Two of these carry a small oil cylinder on a machine's plate, one at each end, which makes 1,200 a year; in the worst case one takes the whole 2,200 N thrust along the axis, plus 380 N of lift. With the plate and the cylinder's end as datums, the axis lies 27 mm up, a round boss 25.95 mm across stands out on it, four M5 threads surround it on 20 mm across by 33 mm high, and a 3 mm dowel stands up to 2.5 mm out, 16.5 mm below the axis. The plate has two M6 holes, 16 mm apart and 21 mm from the end, the cylinder's top is at 48 mm, and coolant mist is about.

An L shape joins end and plate directly, so the foot is sawn from 5 mm steel angle, 30 mm wide, then faced, drilled, bored and blackened. The angle must be sharp inside: the lower screw heads end only 1.25 mm above the sole, and a rolled root radius would lift them.

Lift bends the sole by 380 × 16 / 125 = 49 MPa. The whole thrust at the lower screws, 8 mm above the middle of the sole's thickness, adds at most 2,200 × 8 / 125 = 141 MPa. S235 yields at 235.

A 26 mm hole centres the foot on the boss. The 5.5 mm screw holes are loose, so the dowel sets the angle. Its slot is 3.05 mm wide and points at the axis, so it does not fight the boss over centring. The boss hole leaves 2 mm of metal at each side, a weak band that the lower screws mostly relieve.

CAD program (build123d, mm):

```python
"""Foot. An angle; the origin is the middle of its heel, the toe points to +x."""

from build123d import *

WIDTH = 30
AXIS_Z = 27
EDGE = 0.3
BOLT_Y, BOLT_Z, BOLT_HOLE = 20, 33, 5.5
DOWEL_Z = -BOLT_Z / 2
DOWEL_SLOT_L, DOWEL_SLOT_W, DOWEL_SLOT_DEPTH = 4, 3.05, 3
FOOT_T, FOOT_H, FOOT_L, FOOT_CORNER, PILOT_D = 5, 47.5, 30, 2, 26
FOOT_HOLE, FOOT_HOLE_X, FOOT_HOLE_Y = 6.6, 21, 16  # for M6 bolts
BOLTS = [(y * BOLT_Y / 2, z * BOLT_Z / 2) for y, z in ((-1, 1), (1, 1), (1, -1), (-1, -1))]


def dowel_slot():
    """The room of the slot that a dowel enters, along X and from z = 0 down, with its lead-in."""
    with BuildPart() as slot:
        with BuildSketch():
            SlotOverall(DOWEL_SLOT_L + 2 * EDGE, DOWEL_SLOT_W + 2 * EDGE)
        extrude(amount=-EDGE, taper=45)
        with BuildSketch():
            SlotOverall(DOWEL_SLOT_L, DOWEL_SLOT_W)
        extrude(amount=-DOWEL_SLOT_DEPTH)
    return slot.part


slot = dowel_slot()
with BuildPart() as foot:
    with BuildSketch(Plane.XZ):
        Polygon((0, 0), (FOOT_L, 0), (FOOT_L, FOOT_T), (FOOT_T, FOOT_T), (FOOT_T, FOOT_H), (0, FOOT_H), align=None)
    extrude(amount=WIDTH / 2, both=True)
    fillet(foot.edges().filter_by(Axis.X).group_by(Axis.Z)[-1], FOOT_CORNER)
    fillet(foot.edges().filter_by(Axis.Y).group_by(Axis.Z)[0].sort_by(Axis.X)[0], FOOT_CORNER)  # heel
    with BuildSketch(Plane.YZ):
        with Locations((0, AXIS_Z)):
            Circle(PILOT_D / 2)
            with Locations(*BOLTS):
                Circle(BOLT_HOLE / 2)
    extrude(amount=FOOT_T, mode=Mode.SUBTRACT)
    chamfer(foot.faces().sort_by(Axis.X)[0].edges().filter_by(GeomType.CIRCLE), EDGE)
    with Locations(Location((0, 0, AXIS_Z + DOWEL_Z), (0, -90, 0))):
        add(slot, mode=Mode.SUBTRACT)
    with BuildSketch():
        with Locations((FOOT_HOLE_X, -FOOT_HOLE_Y / 2), (FOOT_HOLE_X, FOOT_HOLE_Y / 2)):
            Circle(FOOT_HOLE / 2)
    extrude(amount=FOOT_T, mode=Mode.SUBTRACT)

result = foot.part
```
